- Task: press the edge of a thin sheet cover against the end of a steel block, so that screws don't pull through or buckle the sheet.
- Block end: 96 mm wide, with upright corners rounded by 4 mm that leave 88 mm flat, and 27.8 mm high, with M6 threads 32 mm to each side of its middle, 16 mm above its underside and 11 mm deep.
- Between strip and block: the cover's sheet, 1.5 mm thick.
- The block stands on a casting that reaches 5 mm out beyond the sheet, level with the block's underside. The strip must not rest on it.
- The cover weighs about 2 kg and gets knocked with up to 200 N.
- Make 160 a year, for a dusty welding shop.

Two screw heads alone would grip the 1.5 mm sheet at two spots. A stiff strip spreads them over the whole 88 mm flat of the block's end.

It is 30 mm high and starts 1 mm above the casting, so it bears on the sheet and nothing else. The 6.6 mm holes lie in the middle of that height, with nearly 12 mm of metal above and below.

At 6 mm the strip is four times as thick as the sheet and stays straight between screws 64 mm apart. An M6 × 16 screw then has 16 − 6 − 1.5 = 8.5 mm left for the thread, inside the 11 mm available.

Plain S235, cut by laser, is enough. The corners are rounded by 3 mm because hands pass here. The laser leaves the long edges sharp enough to cut them, so the outline is broken by 0.5 mm all round. This is done on both faces, because the strip can be fitted either way round.

The part in OpenSCAD (millimetres):

```openscad
// Cover strip, drawn lying: y is the height above the block's underside, x = 0 the block's middle, and z = 0 lies on the sheet.

$fn = 96;
eps = 0.01;

CLEAR_M6 = 6.6;  // ISO 273, medium

SADDLE_W = 96;
TAIL_COVER_SCREWS = [[-32, 16], [32, 16]];
COVER_STRIP_T = 6;
EDGE_BREAK = 0.5;  // round both faces, as either may look outward

module oblong(u0, u1, v0, v1, radius) {
    hull()
        for (u = [u0 + radius, u1 - radius], v = [v0 + radius, v1 - radius])
            translate([u, v])
                circle(radius);
}

// A flat piece on z = 0, chamfered around both faces.
module plate(u0, u1, v0, v1, radius, thickness, chamfer) {
    hull() {
        translate([0, 0, chamfer])
            linear_extrude(thickness - 2 * chamfer)
                oblong(u0, u1, v0, v1, radius);
        linear_extrude(thickness)
            oblong(u0 + chamfer, u1 - chamfer, v0 + chamfer, v1 - chamfer, radius - chamfer);
    }
}

difference() {
    plate(-SADDLE_W / 2, SADDLE_W / 2, 1, 31, 3, COVER_STRIP_T, EDGE_BREAK);
    for (p = TAIL_COVER_SCREWS)
        translate([p[0], p[1], -eps])
            cylinder(d = CLEAR_M6, h = COVER_STRIP_T + 2 * eps);
}
```
